At the front of a vane vacuum pump, this part closes the second stage, carries its shaft and houses a small oil pump. Positions in mm, right/up from the shaft, seen from the front.

- Behind: the stage, its bore 44 across and centred at 2.5/0. The rotor needs 0.03 end play against this part.
- Shaft: 11.96 across, clockwise at 2,850 rpm, 33 N sideways. It ends 13.95 ahead of the stage. A slot in its last 5 mm holds two sprung oil vanes, each 6 high and 4.94 wide.
- Oil: about 13 cm³/s at up to 5 bar, from a strainer disc 15 x 0.5 at 0/-17 to a 4 mm gallery at 19.5/21.
- Ahead: a flat cover, open over the strainer.
- M5 bolts at -26.5/-19.5, 16/-24, 28/9, -3/36; locating dowels, 5 across, at -13/-22.5 and 28/-10.5.
- A sheet baffle stands 32.8 to the left; the casing leaves 43 to the right.

4,000 are needed a year.

Bearing and oil pump share one thickness of 14 mm: 5 mm for the pump's chamber and 9 mm for the journal. The bearing pressure is 33/(9 × 12) = 0.3 MPa, so the shaft can run directly in oiled grey iron. The plate is sand cast, ground on both faces, and its bearing and dowel holes are reamed.

The oil chamber is 14 mm across and sits 0.96 mm above the shaft. Its lowest wall is then 6.04 mm from the axis, which leaves 0.06 mm to the journal and just takes a 6 mm vane pushed fully in.

Suction and pressure ports lie left and right of that close spot. They end level with the tips of vanes that lie straight across, so above the shaft one vane always separates them. Both ways are open grooves, 3 mm wide and 2.5 mm deep, which the cover closes, so no cross drilling is needed. Oil moves in them at 13,000/7.5 = 1,730 mm/s. The strainer lies in a recess 15.2 mm across and 0.5 mm deep, under the cover.

CAD program (FreeCAD, mm):

```python
"""End plate."""

import FreeCAD as App
import Part
from FreeCAD import Vector

CENTRE = [(0, 0)]


def behind(places):
    return [(-x, y) for x, y in places]


SLIP = 5.02
END_T = 14
JOURNAL = 12
BOLTS, DOWELS = [(-26.5, -19.5), (16, -24), (28, 9), (-3, 36)], [(-13, -22.5), (28, -10.5)]
AIR_WAY = (0, -26.5)
GALLERY = (19.5, 21)  # pressure oil, which goes back past the stage to the rotor's rear bearing and a safety valve
UNIT_CORNERS, UNIT_WALL = [BOLTS[0], AIR_WAY, BOLTS[1], DOWELS[1], BOLTS[2], GALLERY, BOLTS[3], (-17, 30), (BOLTS[0][0], 16)], 5.5
BOLT_HOLES = (BOLTS, 5.5)
OIL_HOLE = ([GALLERY], 4)
BEARING_HOLES = [(DOWELS, SLIP), (CENTRE, JOURNAL)]
OIL_BORE = 14
OIL_OFFSET = 0.96
OIL_DEPTH = 5
OIL_WAY_W, OIL_WAY_DEPTH = 3, 2.5
PICKUP, PICKUP_D, MESH_D, MESH_T = (0, -17), 12, 15, 0.5
OIL_PORT = [(4.5, -5), (7.5, -2)]  # ends level with the vanes' tips, so that one of them always parts the two ports
OIL_WAYS = [[*OIL_PORT, (13, -2), GALLERY], [*behind(OIL_PORT[::-1]), (-4, -15)]]  # pressure side, suction side
OIL_POCKETS = [(PICKUP, PICKUP_D, OIL_WAY_DEPTH), (PICKUP, MESH_D + 0.2, MESH_T)]


def channel(way, width, z, depth):
    """The slots that make up an oil way, from z down to the given depth."""
    slots = []
    for start, end in zip(way, way[1:]):
        a, b = Vector(*start, z), Vector(*end, z)
        along = (b - a).normalize() * (width / 2)
        side = Vector(-along.y, along.x, 0)
        outline = Part.Wire([
            Part.LineSegment(a - side, b - side).toShape(),
            Part.Arc(b - side, b + along, b + side).toShape(),
            Part.LineSegment(b + side, a + side).toShape(),
            Part.Arc(a + side, a - along, a - side).toShape(),
        ])
        slots.append(Part.Face(outline).extrude(Vector(0, 0, -depth)))
    return slots


def unit_outline():
    corners = [Vector(x, y, 0) for x, y in UNIT_CORNERS]
    return Part.Face(Part.makePolygon(corners + corners[:1])).makeOffset2D(UNIT_WALL)


def unit_slice(thick, holes):
    """A layer of the pumping unit, with its bolt and dowel holes and the oil gallery."""
    layer = unit_outline().extrude(Vector(0, 0, thick))
    drills = [Part.makeCylinder(d / 2, thick + 2, Vector(x, y, -1)) for places, d in holes for x, y in places]
    return layer.cut(drills)


plate = unit_slice(END_T, [BOLT_HOLES, OIL_HOLE, *BEARING_HOLES])
for place, d, depth in [((0, OIL_OFFSET), OIL_BORE, OIL_DEPTH), *OIL_POCKETS]:
    plate = plate.cut(Part.makeCylinder(d / 2, depth, Vector(*place, END_T - depth)))
for way in OIL_WAYS:
    plate = plate.cut(channel(way, OIL_WAY_W, END_T, OIL_WAY_DEPTH))

result = plate.removeSplitter()
Part.show(result)
```
